- Collects the output of two rectifier diodes and takes it up to a circuit board.
- Datum: the ceramic plate's face, and the centre of the board's slot above it, x = y = 0.
- Diodes: two packages, 6.6 wide, centred at y = ±7.1, lying from x = 1.1 to 8.2. Their undersides are soldered to this part; their legs reach on to other conductors, which start at x = 9.3.
- Clearance to those conductors: at least 0.4.
- Plate edges: x = -1.4 and y = ±11.5.
- Board: from 4.7 to 6.3 above the plate, slot 3.9 (y) x 1.0 (x), soldered on the far side.
- Current: 11.2 A rms, continuous.
- Soldered at both ends, then buried in resin.
- 20,000 a year.

One flat pad under both diodes joins them and spreads their heat over the ceramic. It is 21.2 mm wide, 0.2 mm past the packages on each side, and ends at x = 7.9, leaving 1.4 mm to the next conductors.

The way up is a tang bent from the same piece, so there is no extra joint. It is 3.2 mm wide in a 3.9 mm slot and 7.7 mm high, which puts 1.4 mm through the board for solder. At 0.61 mm thick its section is 1.95 mm², or 5.7 A/mm² over a few millimetres of copper.

Pure copper suits both the current and the single bend, with an inside radius of 0.5 mm. A progressive die blanks and bends it, and tin plating follows for soldering. The tang's top corners are rounded to find the slot.

The model, in OpenSCAD:

```openscad
// Battery strap.

$fn = 96;

STRAP_T = 0.61;
STRAP_R = 0.5;
STRAP_W = 7;
TANG_H = 7.7;
TANG_W = 3.2;
COIL_Y = 7.1;
BATTERY_STRAP = [7.9, 2 * COIL_Y + STRAP_W, TANG_W];
eps = 0.01;

function arc(centre, r, from, to) =
    let (n = $fn / 4)
    [for (i = [0:n])
        let (a = from + (to - from) * i / n)
        centre + r * [cos(a), sin(a)]];

module rounded_rectangle(size, r) {
    offset(r) offset(delta = -r) square(size, center = true);
}

// The side profile: the tang, the bend and a leg that lies within the flat pad.
module knee(reach) {
    centre = [STRAP_R + STRAP_T / 2, STRAP_R + STRAP_T];
    polygon(concat(
        [[reach - STRAP_T / 2, 0], [reach - STRAP_T / 2, STRAP_T]],
        arc(centre, STRAP_R, 270, 180),
        [[STRAP_T / 2, TANG_H], [-STRAP_T / 2, TANG_H]],
        arc(centre, STRAP_R + STRAP_T, 180, 270)
    ));
}

// A flat conductor along x, with a tang bent up at the origin.
module strap(reach, width, tang_w) {
    bend = STRAP_R + STRAP_T / 2;

    intersection() {
        rotate([90, 0, 0])
            linear_extrude(tang_w + 2 * eps, center = true)
                knee(reach);

        // Rounds the top corners of the tang; its lower end stays clear of the strap.
        translate([-STRAP_T, 0, 0])
            rotate([90, 0, 90])
                linear_extrude(reach + STRAP_T)
                    translate([0, TANG_H / 2 - STRAP_R])
                        rounded_rectangle([tang_w, TANG_H + 2 * STRAP_R], STRAP_R);
    }

    translate([(reach + bend) / 2, 0, 0])
        linear_extrude(STRAP_T)
            rounded_rectangle([reach - bend, width], STRAP_R);
}

strap(BATTERY_STRAP[0], BATTERY_STRAP[1], BATTERY_STRAP[2]);
```
